- Guards the lower rear edge of a warehouse truck, one piece on each side of the drive wheel. 300 a year.
- Datum: x forward from the truck's rear end, y from its centre line, z from the floor.
- It lies against the edge of a 40 mm floor plate, whose underside is at z 76 and which begins 205 mm from the centre line. In plan that edge is an arc of radius 3,000 with its rearmost point at x 72, which ends 8 degrees round from there, then a straight of 86 mm on its tangent, then a corner of radius 110, then a straight side at y 597, which it follows to x 272.
- A skirt 20 mm thick stands directly above it on the same line, from z 110 up.
- The rear stays open for 174 mm on each side of the centre line.
- It takes knocks from kerbs and dropped goods, but never the truck's weight. Indoors, dry.

The floor plate's underside and the skirt above fix a band 34 high, from z 76 to 110. I make it 20 thick, flush with the skirt, so that nothing catches on a step. That is a flat bar, cut from 20 mm plate because 34 is no stock width, and S355 welds readily to its neighbours.

The bar is bent on its 20 mm side round the corner. With 110 inside radius, the middle of the bar runs at 120, so the outer skin stretches 10/120 = 8 %, which S355 takes cold. The rear part needs only a slight curve.

The long edges are rounded to 3 mm. The section is the same above and below its middle, so one piece turned over serves the other side, and one bending set-up makes all 300. The inner end is cut square to the arc, about 175 from the centre line, which leaves the opening clear.

The model, in build123d:

```python
"""Skid. Under the skirt, on each side of the drive wheel."""

from math import acos, cos, radians, sin, tan
from build123d import *

WIDTH = 1370
CLEARANCE = 76
BODY_X, BODY_Y, REAR_R, REAR_ANGLE, CORNER_R = 72, 597, 3000, 8, 110
SKIRT_T, SKID_H, SKID_Y = 20, 34, 175
LEG_X = 272
LEG_TOP = 230


def level(z):
    return Plane.XY.offset(z)


def across(x):
    """Sketched in y and z; faces forward."""
    return Plane.YZ.offset(x)


def path(points, closed=False):
    """Straights and arcs through corners (u, v) or (u, v, radius)."""
    corners, spans = [Vector(p[0], p[1]) for p in points], []
    for k, (p, here) in enumerate(zip(points, corners)):
        if len(p) < 3 or not p[2]:
            spans.append((here, None, here))
            continue
        a, b = (corners[k - 1] - here).normalized(), (corners[(k + 1) % len(corners)] - here).normalized()
        half = acos(a.dot(b)) / 2
        spans.append((here + a * (p[2] / tan(half)), here + (a + b).normalized() * (p[2] / sin(half) - p[2]), here + b * (p[2] / tan(half))))
    edges = []
    for k, (start, middle, end) in enumerate(spans):
        if middle is not None:
            edges.append(Edge.make_three_point_arc(start, middle, end))
        onward = spans[(k + 1) % len(spans)][0]
        if (closed or k + 1 < len(spans)) and (onward - end).length > 1e-6:
            edges.append(Edge.make_line(end, onward))
    return Wire(edges)


def poly(*points):
    area = sum(a[0] * b[1] - b[0] * a[1] for a, b in zip(points, points[1:] + points[:1]))
    return Face(path(points if area > 0 else points[::-1], closed=True))


def rect(u0, u1, v0, v1, r=0):
    return poly((u0, v0, r), (u1, v0, r), (u1, v1, r), (u0, v1, r))


def pad(w, h, r=0, at=(0, 0)):
    return rect(at[0] - w / 2, at[0] + w / 2, at[1] - h / 2, at[1] + h / 2, r)


def body_line(off, end):
    """The body in plan, from the left side round the rear to the right side, off outside the floor plate's edge."""
    apex = BODY_X + REAR_R - (REAR_R + off) / cos(radians(REAR_ANGLE))
    y = BODY_Y + off
    x = apex + y * tan(radians(REAR_ANGLE))
    return [(end, y), (x, y, CORNER_R + off), (apex, 0, REAR_R + off), (x, -y, CORNER_R + off), (end, -y)]


SUB = Mode.SUBTRACT
SKIRT_LINE = body_line(SKIRT_T / 2, LEG_X)
SKID_ANGLE = SKID_Y / REAR_R

with BuildPart() as p:
    sweep(across(LEG_X) * pad(SKIRT_T, SKID_H, 3, (SKIRT_LINE[0][1], CLEARANCE + SKID_H / 2)), level(CLEARANCE + SKID_H / 2) * path(SKIRT_LINE))
    extrude(poly((BODY_X + REAR_R, 0), (0, (BODY_X + REAR_R) * tan(SKID_ANGLE)), (0, -WIDTH), (BODY_X + REAR_R, -WIDTH)), LEG_TOP, mode=SUB)

result = p.part
```
